One end of a tension spring hooks onto this small piece. It turns on a steel pin beside a robot's rod, and rocks a little with every pick.

- Pin: 4.94 mm across. Between the rod's socket and a retaining clip there is 10.3 mm of room.
- Hook: 1.4 mm wire, 7.2 mm inside, centred 6 mm from the spool's end at the socket.
- Pull: 46 N, always there.
- The hook must stand square to the pin, because the springs also keep the rods from spinning about their own axes.
- It runs dry, for millions of swings.
- 7200 a year.

Steel wire working on a steel pin would wear both, so the spool is acetal, which runs dry. The pressure on the pin is low: 46 N over 5.1 × 10 mm is 0.9 MPa. With 7200 a year, moulding is the cheap way.

The hook sits in a groove with a 7 mm root, just under the hook's 7.2 mm. The groove is only 1.8 mm wide for the 1.4 mm wire, so its sides hold the hook square. The flanges rise to 12 mm, deeper than the wire is thick, and the hook cannot climb out.

The mould parts in a plane through the axis, which frees the groove, and a core drawn out along the axis makes the bore. The bore tapers from 5.3 to 5.1 mm for that core. About 0.9 mm of plastic remains under the groove. At 10 mm long, the spool keeps 0.3 mm of end play.

The model, in FreeCAD:

```python
"""Spool."""

import FreeCAD as App
import Part
from FreeCAD import Vector

SPOOL_D = 12
SPOOL_L = 10
SPOOL_GROOVE = 1.8
SPOOL_GROOVE_AT = 6
SPOOL_BORE, SPOOL_ROOT = (5.3, 5.1), 7  # the bore is drafted

outer, root, groove = SPOOL_D / 2, SPOOL_ROOT / 2, SPOOL_GROOVE / 2

bore_bottom = Vector(SPOOL_BORE[0] / 2, 0, 0)
groove_bottom = Vector(root + groove, 0, SPOOL_GROOVE_AT - groove)
groove_top = Vector(root + groove, 0, SPOOL_GROOVE_AT + groove)

lower = Part.makePolygon([
    bore_bottom,
    Vector(outer - 1.5, 0, 0),
    Vector(outer, 0, 1.5),
    Vector(outer, 0, SPOOL_GROOVE_AT - groove),
    groove_bottom,
])
arc = Part.Arc(groove_bottom, Vector(root, 0, SPOOL_GROOVE_AT), groove_top).toShape()
upper = Part.makePolygon([
    groove_top,
    Vector(outer, 0, SPOOL_GROOVE_AT + groove),
    Vector(outer, 0, SPOOL_L - 0.8),
    Vector(outer - 0.8, 0, SPOOL_L),
    Vector(SPOOL_BORE[1] / 2, 0, SPOOL_L),
    bore_bottom,
])

half = Part.Face(Part.Wire(lower.Edges + [arc] + upper.Edges))
result = half.revolve(Vector(0, 0, 0), Vector(0, 0, 1), 360)
Part.show(result)
```
